- Sets the preload of two tapered roller bearings on a robot's shoulder gear.
- It lies at the bottom of a 140 mm bore in an aluminium gear cover. The floor there is a ring from 128 to 140 mm across.
- The outer ring of the bearing, 140 mm across, presses on its other side.
- The space between floor and bearing is 1 mm on average and varies with each housing.
- Axial load: up to 10 kN, steady, with no turning between the parts.
- Runs in gear oil.
- Two per arm, 200 a year.

Since the gap differs from one housing to the next, the simplest adjuster is a flat ring whose thickness is chosen at assembly. The nominal is 1 mm, and each ring is ground to the measured gap plus the bearings' preload, a few hundredths of a millimetre.

I cut it by laser from hard spring steel strip 2 mm thick, because grinding only takes away and about half the gaps are wider than the 1 mm drawn. The strip is already flat and even in thickness, and it won't dent under the bearing.

The outside is 139.2 mm, so the ring drops into the 140 mm bore with 0.4 mm all round. The inside is 129 mm, just outside the edge of the floor, so the whole ring is supported. That leaves about 2,150 mm² of face, and 10 kN makes under 5 MPa, which the aluminium floor bears easily.

The part in build123d (millimetres):

```python
"""Bearing shim."""

import math
from build123d import *

SHIM = 1
ORIGIN = [(0, 0)]


def outline(points):
    """A sketch through (x, y) corners; a third number rounds the corner."""
    runs = []
    for before, here, after in zip([points[-1], *points], points, [*points[1:], points[0]]):
        corner = Vector(here[:2])
        if len(here) == 2:
            runs.append([corner])
            continue
        a, b = ((Vector(p[:2]) - corner).normalized() for p in (before, after))
        half = math.acos(a.dot(b)) / 2
        leg, crown = here[2] / math.tan(half), here[2] / math.sin(half) - here[2]
        runs.append([corner + a * leg, corner + (a + b).normalized() * crown, corner + b * leg])
    return joined(runs)


def joined(runs):
    """A sketch of corners (one point) and arcs (three points), joined by straight lines."""
    edges = []
    for run, after in zip(runs, [*runs[1:], runs[0]]):
        if len(run) == 3:
            edges.append(Edge.make_three_point_arc(*run))
        if (Vector(run[-1]) - Vector(after[0])).length > 1e-6:
            edges.append(Edge.make_line(run[-1], after[0]))
    face = Face(Wire(edges))
    return face if face.normal_at().Z > 0 else joined([run[::-1] for run in runs[::-1]])


def pad(shape, start, end, on=Plane.XY, taper=0, mode=Mode.ADD):
    """Extrudes a sketch or outline between two levels; with a taper it narrows toward the end."""
    prism = extrude(shape if isinstance(shape, Face) else outline(shape), abs(end - start), taper=taper, mode=Mode.PRIVATE)
    return add(on.offset(start) * (prism if end > start else prism.mirror(Plane.XY)), mode=mode)


def spun(profile, at=ORIGIN, on=Plane.XY, mode=Mode.ADD):
    """Revolves a (radius, level) profile about the normal at each place."""
    face = Plane.XZ * (profile if isinstance(profile, Face) else outline(profile))
    solid = revolve(face, Axis.Z, mode=Mode.PRIVATE)
    add([solid.moved(on.location * Pos(*p)) for p in at], mode=mode)


def boss(d, start, end, at=ORIGIN, on=Plane.XY, taper=0, mode=Mode.ADD):
    spun([(0, start), (d / 2, start), (d / 2 - abs(end - start) * math.tan(math.radians(taper)), end), (0, end)], at, on, mode)


def bore(d, start, end, at=ORIGIN, on=Plane.XY, taper=0):
    boss(d, start, end, at, on, taper, Mode.SUBTRACT)


def plate(shape, thickness, *holes):
    """A flat piece with through holes, each (diameter, places)."""
    with BuildPart() as piece:
        pad(shape, 0, thickness)
        for d, at in holes:
            bore(d, 0, thickness, at)
    return piece.part


inside = 129
outside = 139.2

result = plate(Face(Wire.make_circle(outside / 2)), SHIM, (inside, ORIGIN))
```
